On the side of a robot's wrist, six M5 cap screws on a 171 mm circle hold a lid, and this cover hides them from dirt and from sealer that would clog their sockets. It rests on a round seat of 124 mm diameter in the lid's middle, the datum. The lid's plate lies 7 mm lower and runs out to 221 mm diameter with a rounded edge. The screw heads are 8.5 mm across and 5 mm high. Four M5 threads in the seat, on a 64 × 85 mm rectangle, are there for fixing. The cover carries no load but brushes past car bodies, so it should have no sharp corner. 400 a year are needed.

It has to reach over screw heads that extend to 89.75 mm radius. I make the inside 90.5 mm in radius and the outside 188 mm in diameter, which leaves a skirt 3.5 mm thick. The skirt hangs 6.5 mm below the seat and ends 0.5 mm above the lid, so the cover rests on the seat and does not rock on its rim.

The plate is 5 mm thick. Its outer edge is rounded 9 mm, so that it glances off what it touches; at the thinnest place behind that curve 2.2 mm of wall remain. Four 5.5 mm holes take low, rounded screws.

At this volume a pressing tool would hardly pay for one simple disc. It is turned from a 6061-T6 slug, drilled and painted.

The part in build123d (millimetres):

```python
"""Round cover."""

import math
from typing import NamedTuple
from build123d import *

FINE_PITCH = 1.5  # of plugs, ports and sockets
PITCH = {3: 0.5, 4: 0.7, 5: 0.8, 6: 1, 8: 1.25, 10: 1.5, 12: 1.75, 16: 2, 20: 2.5, 24: 3}
CLEARANCE = {3: 3.4, 4: 4.5, 5: 5.5, 6: 6.6, 8: 9, 10: 11, 12: 13.5, 16: 17.5, 24: 26}
HEAD = {3: 5.5, 4: 7, 5: 8.5, 6: 10, 8: 13, 10: 16, 12: 18, 16: 24}  # ISO 4762
ROUND_COVER, ROUND_COVER_SCREWS = (188, 5), (64, 85)
REDUCER_LID = (124, 13)
REDUCER_LID_PLATE = 6
X, Y, Z = Vector(1, 0, 0), Vector(0, 1, 0), Vector(0, 0, 1)


def facing(way, x=0, y=0, z=0):
    """A plane at a point that looks one way."""
    return Plane((x, y, z), Y if abs(way.X) > 0.5 else X - way * way.X, way)


def corners(width, height):
    return [(u * width / 2, v * height / 2) for u in (-1, 1) for v in (-1, 1)]


def turned(profile, at=Plane.XY, mode=Mode.ADD):
    """Revolves corners (r, z) or (r, z, fillet) about the plane's normal."""
    with BuildSketch(Plane(at.origin, at.x_dir, -at.y_dir)) as half:
        Polygon(*[p[:2] for p in profile], align=None)
        for r, z, radius in (p for p in profile if len(p) == 3):
            fillet(half.vertices().sort_by_distance((r, z, 0))[0], radius)
    revolve(half.sketch, Axis(at.origin, at.z_dir), mode=mode)


class Holes(NamedTuple):
    """Holes into a plane: "drill", "tap" or "ream". seat: (diameter, height) of a counterbore or spot face above the plane."""

    name: str
    at: Plane
    spots: list
    d: float
    depth: float
    kind: str = "drill"
    through: bool = False
    seat: tuple = ()
    fine: bool = False

    @property
    def pitch(self):
        return FINE_PITCH if self.fine else PITCH[self.d]

    @property
    def drill(self):
        return {"drill": self.d, "ream": self.d - 0.3}.get(self.kind) or self.d - self.pitch

    @property
    def drill_depth(self):
        return self.depth + (0 if self.through else 3 * self.pitch if self.kind == "tap" else 1.5 * (self.kind == "ream"))

    def cut(self):
        r, core, top = self.d / 2, self.drill / 2, self.seat or (self.d, 0.5)
        point = 0 if self.through else core * math.tan(math.radians(20))
        profile = [(0, top[1]), (top[0] / 2, top[1]), (top[0] / 2, 0), (r, 0), (r, -self.depth)]
        profile += [] if self.drill_depth == self.depth else [(core, -self.depth), (core, -self.drill_depth)]
        with BuildPart() as tool:
            turned([*dict.fromkeys(profile), (0, -self.drill_depth - point)])
        add([place * tool.part.solid() for place in self.places()], mode=Mode.SUBTRACT)

    def places(self, frame=Location(), above=0):
        return [frame * self.at.location * Pos(u, v, above) for u, v in self.spots]

    def threads(self):
        ends = zip(self.places(), self.places(above=-self.depth)) if self.kind == "tap" else ()
        return [{"male": False, "d": self.d, "pitch": self.pitch, "from": a.position, "to": b.position} for a, b in ends]


def clear(name, at, spots, screw, depth, sunk=0):
    """Clearance holes from the plane that the heads bear on."""
    return Holes(name, at, spots, CLEARANCE[screw], depth, through=True, seat=(HEAD[screw] + (2 if screw > 8 else 1), sunk) if sunk else ())


def named(*cuts):
    return {cut.name: cut for cut in cuts}


def machine(cuts):
    for cut in cuts.values():
        cut.cut()


COVER_SKIRT = (ROUND_COVER[0] / 2 - 3.5, REDUCER_LID_PLATE + 0.5 - REDUCER_LID[1])
ROUND_COVER_PROFILE = [(0, 0), (COVER_SKIRT[0], 0), COVER_SKIRT, (ROUND_COVER[0] / 2, COVER_SKIRT[1]), (ROUND_COVER[0] / 2, ROUND_COVER[1], 9), (0, ROUND_COVER[1])]
ROUND_COVER_CUTS = named(clear("screws", facing(Z, z=ROUND_COVER[1]), corners(*ROUND_COVER_SCREWS), 5, ROUND_COVER[1]))
profile = ROUND_COVER_PROFILE
cuts = ROUND_COVER_CUTS

with BuildPart() as piece:
    turned(profile)
    machine(cuts)

result = piece.part
```
